Carries a saucer-shaped head on a cabinet's roof and leads disinfectant mist into it. Origin: the roof's top, on the neck's axis.

- Riser pipe from below: 63 to 63.6 mm outside, ending at z = 16, sealed but free to float.
- Roof: four 4.5 mm holes on an 88 mm circle, at 45 degrees to the x and y axes, and a 10 mm hole 43 mm behind the axis for a lamp lead that must stay dry.
- Head: its bowl rests at z = 124 and has a 104.6 mm hole. Its underside climbs from there, from radius 71 to z = 144 at radius 131. A manifold with a 104.6 mm bore comes down over the neck's end to z = 127. Inside it a 16 mm tube with a 9 mm bore, 43 mm behind the axis, meets the neck's end at z = 138 and takes the lamp lead on.
- Two side nozzles: 24 mm shank, 4 mm long, 34 mm flange, at x = ±131, z = 130, pointing outward and 32 degrees down.

Someone may knock the head with 80 N at z = 187. Condensate must run back. 60 a year.

One body holds a main duct, two branches and a dry conduit, with undercuts all over. At 60 a year that means printing: PA12 powder, smoothed, then dipped in epoxy, which seals the ducts inside as well.

The column is 110 mm across with 3 mm walls. The bowl sits on its shoulder, and a 104 mm spigot goes on for 14 mm, through the bowl and 11 mm into the manifold. The knock gives 80 N × 0.187 m = 15 N m, little for such a tube. Its foot is solid round the riser and has four pilot holes, 14 mm deep.

The riser enters a 64 mm socket with a lead-in and an O-ring groove, so it seals and still floats.

Each branch is 46 mm wide and rises at 43 degrees under the bowl to a flat seat with a 24.4 mm bore. Condensate runs down the branch, over a sloping floor and into the riser. The lamp lead has its own 9 mm bore behind the mist.

The model, in build123d:

```python
"""Neck. Here z counts from the floor: the roof's top, which is the brief's zero, lies at z = 1066."""

import math
from build123d import *

SIDES = (-1, 1)
DOWN = (0, 0, -1)
BACK = (0, 1, 0)
RIGHT = (1, 0, 0)
PILOT = 3.3
WALL = 3
BOND = 0.1
TOP_Z = 1066
NECK_D = 110
BOWL_Z = 1190
RING_Z = 1244
RING_D = 342
BOWL_EDGE = [(-3, -5, 0), (40, 34, 90), (100, RING_Z - BOWL_Z, 60)]
DUCT_W, DUCT_ROOT, DUCT_RISE, DUCT_REACH = 46, (52, 1119), 43, 146
LOW_NOZZLE, LOW_NOZZLE_DIP = (131, 1196), 32
SHELF_Z = 740
SHELF_T = 3
CHAMBER_H = 142
SLAB = 10
CHAMBER_Z = SHELF_Z + SHELF_T + SLAB
LID_Z = CHAMBER_Z + CHAMBER_H
RISER_Z = (LID_Z + SLAB + 35, TOP_Z + 16)
CONDUIT_Y = 43
NECK_BOLTS = 88
RISER_SOCKET, RISER_GROOVE, RISER_SEALS = 64, (68, 4), (RISER_Z[0] + 10, RISER_Z[1] - 8)  # for DIN 8077 pipe, 63 to 63.6; the riser floats on an O-ring at each end


def at_y(y):
    """Sketch plane with x across and z up; it extrudes to the front."""
    return Plane.XZ.offset(-y)


def at_z(z):
    return Plane.XY.offset(z)


def sin(degrees):
    return math.sin(math.radians(degrees))


def cos(degrees):
    return math.cos(math.radians(degrees))


def tan(degrees):
    return math.tan(math.radians(degrees))


def bolt_circle(d, count, first=45, about=(0, 0)):
    return [(about[0] + d / 2 * cos(first + 360 * k / count), about[1] + d / 2 * sin(first + 360 * k / count)) for k in range(count)]


def facing(point, way, across=None):
    """The place of a piece whose own z points that way."""
    return Location(Plane(point, across, way) if across else Plane(point, z_dir=way))


def rounded(points):
    """A polygon through (u, v) or (u, v, corner radius)."""
    area = sum(a[0] * b[1] - b[0] * a[1] for a, b in zip(points, [*points[1:], points[0]]))
    with BuildSketch() as shape:
        Polygon(*[p[:2] for p in (points if area > 0 else points[::-1])], align=None)
        for u, v, *radius in points:
            if any(radius):
                fillet(shape.vertices().sort_by_distance((u, v, 0))[0], radius[0])
    return shape.sketch


def beside(path, by):
    """The line that runs beside a path of (u, v, radius), on its left."""
    ways = [(Vector(*b[:2]) - Vector(*a[:2])).normalized() for a, b in zip(path, path[1:])]
    line = []
    for (u, v, radius), before, after in zip(path, [ways[0], *ways], [*ways, ways[-1]]):
        mitre = (before + after) * (by / (1 + before.dot(after)))
        line.append((u - mitre.Y, v + mitre.X, radius and radius - by * math.copysign(1, before.cross(after).Z)))
    return line


def pad(plane, shape, height, at=((0, 0),), mode=Mode.ADD):
    """Extrudes a sketch from a plane, at each of these points."""
    for u, v in at:
        extrude(plane * Pos(u, v) * shape, amount=height, dir=plane.z_dir, mode=mode)


def pocket(plane, shape, depth, at=((0, 0),)):
    """Cuts a sketch into the face that lies on a plane."""
    pad(plane, shape, -depth, at, Mode.SUBTRACT)


def disc(d, bore=0):
    with BuildSketch() as shape:
        Circle(d / 2)
        if bore:
            Circle(bore / 2, mode=Mode.SUBTRACT)
    return shape.sketch


def drill(plane, d, depth, at=((0, 0),)):
    pocket(plane, disc(d), depth, at)


def spin(profile, mode=Mode.ADD):
    """Revolves a half section of (r, z) about z."""
    revolve(Plane.XZ * rounded(profile), Axis.Z, mode=mode)


def crown(edge, radius, wall=0):
    """Half section of a crowned cover: from its axis out to the edge rows, or the room a wall inside them."""
    line = beside([(radius - inset, z, r) for inset, z, r in edge] + [(0, edge[-1][1], 0)], wall)
    return [(0, line[0][1], 0), *line]


LOW_NOZZLES = [Plane((s * LOW_NOZZLE[0], 0, LOW_NOZZLE[1]), BACK, (s * cos(LOW_NOZZLE_DIP), 0, -sin(LOW_NOZZLE_DIP))) for s in SIDES]
BOWL_PLACE = facing((0, 0, RING_Z), DOWN, RIGHT)


def saucer(edge, wall=0):
    """Half of the head as a full body; a negative wall swells it by that much."""
    with BuildPart() as body:
        spin(crown(edge, RING_D / 2, wall))
    return body.part


def side_ducts(wall):
    """The two ducts that rise from the neck to the underside of the saucer."""
    x0, z0 = DUCT_ROOT
    reach, lift = DUCT_REACH - wall, wall / cos(DUCT_RISE)
    with BuildPart() as ducts:
        pad(at_y(DUCT_W / 2 - wall), rounded([(30, z0 + lift + (30 - x0) * tan(DUCT_RISE)), (reach, z0 + lift + (reach - x0) * tan(DUCT_RISE)), (reach, RING_Z), (30, RING_Z)]), DUCT_W - 2 * wall)
        fillet([e for e in ducts.edges() if 0.1 < abs(e.tangent_at(0).Z) < 0.9], 16 - wall)
        mirror(about=Plane.YZ)
    return ducts.part


radius, socket = NECK_D / 2, RISER_SOCKET / 2
with BuildPart() as room:
    add(side_ducts(WALL))
    add(BOWL_PLACE * saucer(BOWL_EDGE, -WALL), mode=Mode.SUBTRACT)
    for plane in LOW_NOZZLES:
        split(bisect_by=plane.offset(-4), keep=Keep.BOTTOM)
        pad(plane, disc(24.4), -5)
    spin([(0, TOP_Z), (socket + 3, TOP_Z), (socket, TOP_Z + 3), (socket, TOP_Z + 18), (radius - WALL, TOP_Z + 24), (radius - WALL, BOWL_Z - 9), (radius - 2 * WALL, BOWL_Z - 5), (radius - 2 * WALL, BOWL_Z + 14), (0, BOWL_Z + 14)])
    pad(at_z(RISER_SEALS[1] - RISER_GROOVE[1] / 2), disc(RISER_GROOVE[0]), RISER_GROOVE[1])  # O-ring groove
with BuildPart() as neck:
    add(side_ducts(0))
    for plane in LOW_NOZZLES:
        split(bisect_by=plane.offset(-1), keep=Keep.BOTTOM)
        pad(plane, disc(36), -10)
    add(BOWL_PLACE * saucer(BOWL_EDGE, -0.6), mode=Mode.SUBTRACT)
    spin([(0, TOP_Z), (radius, TOP_Z), (radius, BOWL_Z - BOND), (radius - WALL, BOWL_Z - BOND), (radius - WALL, BOWL_Z + 14), (0, BOWL_Z + 14)])
    add(room.part, mode=Mode.SUBTRACT)
    pad(at_z(TOP_Z), disc(16), BOWL_Z + 14 - TOP_Z, [(0, CONDUIT_Y)])  # dry conduit for the lamp lead
    drill(at_z(BOWL_Z + 14), 9, BOWL_Z + 14 - TOP_Z, [(0, CONDUIT_Y)])
    drill(at_z(TOP_Z + 14), PILOT, 14, bolt_circle(NECK_BOLTS, 4))

result = neck.part
```
